If the rotor of our benchtop centrifuge breaks, this ring has to stop the pieces. It also carries the chamber bowl. Heights are from the top of the chassis floor, radii from the rotor's axis.

- Design case: a loaded bucket of 0.385 kg comes off at 41.5 m/s. The outer ends of the swung-out buckets, which strike first, run between 106 and 156 mm high.
- The bowl's wall has an outer radius of 147 mm. Its flange rests on the ring 158 mm up, and is flat from radius 150 to 153.
- Four steel lugs for the bowl's screws sit on the outside, flush with the top, at 45° to the machine's axes.
- The ring stands on the chassis floor, which is steel, and never comes off.
- The main board, 170 mm wide and 42 mm high with its parts, slides in from the front underneath. The mains inlet reaches in at the rear, up to 44 mm high. Cooling air must get to the motor in the middle.
- The housing's sides are 156.5 mm from the axis.

We build 3,000 machines a year.

A flying bucket brings 0.5 × 0.385 × 41.5² = 330 J. I want a steel that stretches a long way before it tears and welds easily, so the ring is S235, 2 mm thick. At a yield stress of 235 MPa, 330 J is used up when 88 mm of the band stretches by 10%: 330,000 / (235 × 160 × 0.1). Containment still has to be proved by test.

The closed band is 80 mm high, from 78 to 158 mm above the floor, and so covers the buckets' outer ends. Its inner radius of 150 mm leaves 3 mm to the bowl's wall and puts the top edge under the flat of the flange.

Below the band only four legs remain, each 15° or about 39 mm wide, at 45°. The front opening is 182 mm across, enough for the 170 mm board, and the others let in air and the mains inlet.

The blank is laser cut flat with its legs, rolled and closed with one welded seam. Then the lugs are welded to the ring, and its four legs to the chassis floor. Ring and chassis are powder coated together only after that, because a coat underneath would spoil the welds.

The model, in FreeCAD:

```python
"""Guard ring. Catches the fragments of a burst rotor and carries the bowl.

z = 0 is the bench, under the rotor's axis; the top of the chassis floor is at BASE_TOP.
"""

import FreeCAD as App
import Part
from FreeCAD import Vector

BASE_TOP = 42
PLATE_T = 2
RING_R, RING_TOP, RING_BAND, RING_LEG = 150, 200, 80, 15  # RING_LEG in degrees

base = Vector(0, 0, BASE_TOP)
axis = Vector(0, 0, 1)

ring = Part.makeCylinder(RING_R + PLATE_T, RING_TOP - BASE_TOP, base)
ring = ring.cut(Part.makeCylinder(RING_R, RING_TOP - BASE_TOP, base))

window = Part.makeCylinder(RING_R + 10, RING_TOP - RING_BAND - BASE_TOP, base, axis, 90 - RING_LEG)
for k in range(4):
    ring = ring.cut(window.rotated(base, axis, 45 + RING_LEG / 2 + 90 * k))

result = ring.removeSplitter()
Part.show(result)
```
